Needed: 1,600 a year, four to a machine. In a chocolate printer the print plate stands above a closed deck, while the carriage that moves it runs below. This part joins the two through a slot in the deck.

- Carriage: 5 mm thick, with a through M4 thread. Its top is the datum, z = 0.
- Print plate: 3 mm thick, underside at z = 17, held by a countersunk M3 × 8 from above.
- Deck slot: 9 mm wide, deck surface at z = 5. The part travels along it and must not rub.
- Screw heads pass 0.8 mm below the carriage's underside, so nothing may stand out there.
- Load: 5 N at the rear corner of the print presses one post with 15 N and pulls another with 10 N.
- Chocolate and wet cloths reach it. The dealer must be able to remove it with a spanner.

Hexagon bar gives the spanner its flats for nothing, so the post is cut from 6 mm stainless 303, which withstands wet cloths and turns well. Across its corners it measures 6.9 mm and keeps 1 mm on each side of the slot.

The body is 17 mm long, faced to length because the four posts set the plate's level. Below it a turned M4 stud, 5 mm long, ends flush with the carriage's underside. A relief of 3 mm diameter beneath the shoulder lets the post seat squarely on the carriage. That relief is the weakest section: 10 N of pull on 7.1 mm² is 1.4 MPa.

The top is tapped M3, 7 mm deep. The plate screw reaches 5 mm into it, so it can't bottom before it clamps.

CAD program (CadQuery, mm):

```python
"""Plate post."""

import math

import cadquery as cq

PITCH = {2: 0.4, 2.5: 0.45, 3: 0.5, 4: 0.7}
BUSH_CENTRE = 11
PLATE_Z = 70
POST_AF = 6
Y_ROD_Z = 37
CARRIAGE_Z, CARRIAGE_T = Y_ROD_Z + BUSH_CENTRE, 5
POST_L = PLATE_Z - CARRIAGE_Z - CARRIAGE_T
POST_STUD = CARRIAGE_T  # flush below, to pass over the screw heads under the carriage


def tap(body, thread, depth):
    """Blind tapped hole; the drill goes three pitches further."""
    return body.cboreHole(thread - PITCH[thread], thread, depth, depth + 3 * PITCH[thread])


def turned(*points):
    """Revolves an outline of (diameter, z) points about z."""
    outline = cq.Workplane("XZ").polyline([(d / 2, z) for d, z in points]).close()
    return outline.revolve(360, (0, 0), (0, 1))


def hexagon(across_flats, z0, z1):
    across_corners = across_flats / math.cos(math.pi / 6)
    return cq.Workplane("XY").workplane(offset=z0).polygon(6, across_corners).extrude(z1 - z0)


post = hexagon(POST_AF, 0, POST_L)
post = post.union(
    turned((0, 0), (0, -POST_STUD), (3, -POST_STUD), (4, 0.5 - POST_STUD), (4, -1.1), (3, -1.1), (3, 0))  # M4 stud with its relief
)
post = tap(post.faces(">Z").workplane(origin=(0, 0, POST_L)), 3, 7)

result = post
```
